A robot's track is tightened by moving its front wheel, and this block carries that wheel's axle along a flat side plate, 5 mm forward and 38 aft of its working place, flooded with sand and salt water. From the axle's centre, x aft, y up and z out from the plate, four fixed shoulder screws stand at (10, ±32) and (54, ±32), 8 mm in diameter and 12 long under the head; an M8 jack screw comes from the front at y 15, z 18, and its tip ends at x 8. The axle has an M16 end 24 long, of which 20 is thread and 4 a relief, and a 30 mm shoulder that seats at z 32, and the belt pulls it aft with up to 3.2 kN at z 72. Forty a year are needed, the same for both sides: on the right the block lies upside down, so y points down there and the jack screw runs below the axle.

The block has to slide, yet stay flat under a pull that acts far out from the plate. It is milled from 6061-T6 bar and hard anodised for wear.

Its base is 11.9 mm thick under 12 mm shoulders, so tight screws leave 0.1 mm to slide. Two slots, 8.1 wide and 100 long, each take two screws and allow 6 mm forward and 42 aft.

The belt acts 54 mm outside the jack's line, a moment of 173 N m that lifts the front. The base runs 70 mm aft of the axle, so it pivots there with 60 mm of lever, and the front screws see about 1.3 kN each.

A 36 mm boss rises to z 32 and is threaded M16 right through. Beside it a 28 mm high rib holds the M8 thread in its front 20 mm, with a 9 mm clearance hole behind. At 38 mm aft, 14 mm of thread still engages.

The model, in build123d:

```python
"""Tension block."""

from build123d import *

LEFT, RIGHT = SIDES = (1, -1)
TRACK_X = 210
WINDOW_STEP = 27
AXLE_THREAD = 16
HULL_W = 260
HULL_X = HULL_W / 2
SIDE_T = 8
SIDE_X = HULL_X + SIDE_T
BOSS_D = 36
BOSS_H = 32
SLIDER_ENDS, SLIDER_W, SLIDER_T, SLIDER_SCREWS, SLIDER_SCREWS_Y = (-44, 70), 84, 11.9, (44, 64), 32  # the ends and the screws' middle lie along x from the wheel's axle
SHOULDER_D = 8
TENSION = (-6, 42)  # the slots' travel toward the stern; 38 lets the track's fins pass the idler's rim
LUG = (16, 70, 28)
JACK_X, JACK_OFFSET, JACK_D, JACK_NUT_L = TRACK_X - 2 * WINDOW_STEP, 15, 8, 20  # a hexagon key reaches it from the bow, through a window of the track
METRIC = {3: (0.5, 2.5, 3.4, 6.5), 4: (0.7, 3.3, 4.5, 8), 5: (0.8, 4.2, 5.5, 9.5), 6: (1, 5, 6.6, 11),
          8: (1.25, 6.8, 9, 15), 10: (1.5, 8.5, 11, 18), 12: (1.5, 10.5, 13, 20), 16: (2, 14, 17, 26)}
UP = (Align.CENTER, Align.CENTER, Align.MIN)
CUT = Mode.SUBTRACT


def barrel(diameter, start, end, mode=Mode.ADD):
    with Locations((0, 0, start)):
        Cylinder(diameter / 2, end - start, align=UP, mode=mode)


def rounded(width, length, radius, z=0, at=(0, 0)):
    with BuildSketch(Plane.XY.offset(z)) as sketch:
        with Locations(at):
            RectangleRounded(width, length, radius)
    return sketch.sketch


JACK_LINE = Pos(0, JACK_OFFSET, JACK_X - SIDE_X) * Rot(0, -90, 0)  # the jack screw's axis in the block; its Z points to the front

(front, back), boss, rib = SLIDER_ENDS, BOSS_D / 2, JACK_OFFSET + JACK_D + 1
with BuildPart() as block:
    extrude(rounded(back - front, SLIDER_W, 6, at=((front + back) / 2, 0)), SLIDER_T)
    with BuildSketch() as nut:
        Polygon((front, rib), (front, 2 * JACK_OFFSET - rib), (-boss, -boss - 1), (boss + 1, -boss - 1), (boss + 1, rib), align=None)
        fillet(nut.vertices().filter_by_position(Axis.X, -boss, back), 6)
    extrude(amount=LUG[2])
    barrel(BOSS_D, LUG[2], BOSS_H)
    barrel(AXLE_THREAD, 0, BOSS_H, CUT)
    with BuildSketch():
        with Locations([(SLIDER_SCREWS_Y - sum(TENSION) / 2, s * SLIDER_SCREWS[1] / 2) for s in SIDES]):
            SlotOverall(SLIDER_SCREWS[0] + TENSION[1] - TENSION[0] + SHOULDER_D, SHOULDER_D + 0.1)
    extrude(amount=SLIDER_T, mode=CUT)
    with Locations(JACK_LINE):
        barrel(JACK_D, -front - JACK_NUT_L, -front, CUT)  # M8
        barrel(METRIC[JACK_D][2], -back, -front - JACK_NUT_L, CUT)

result = block.part
```
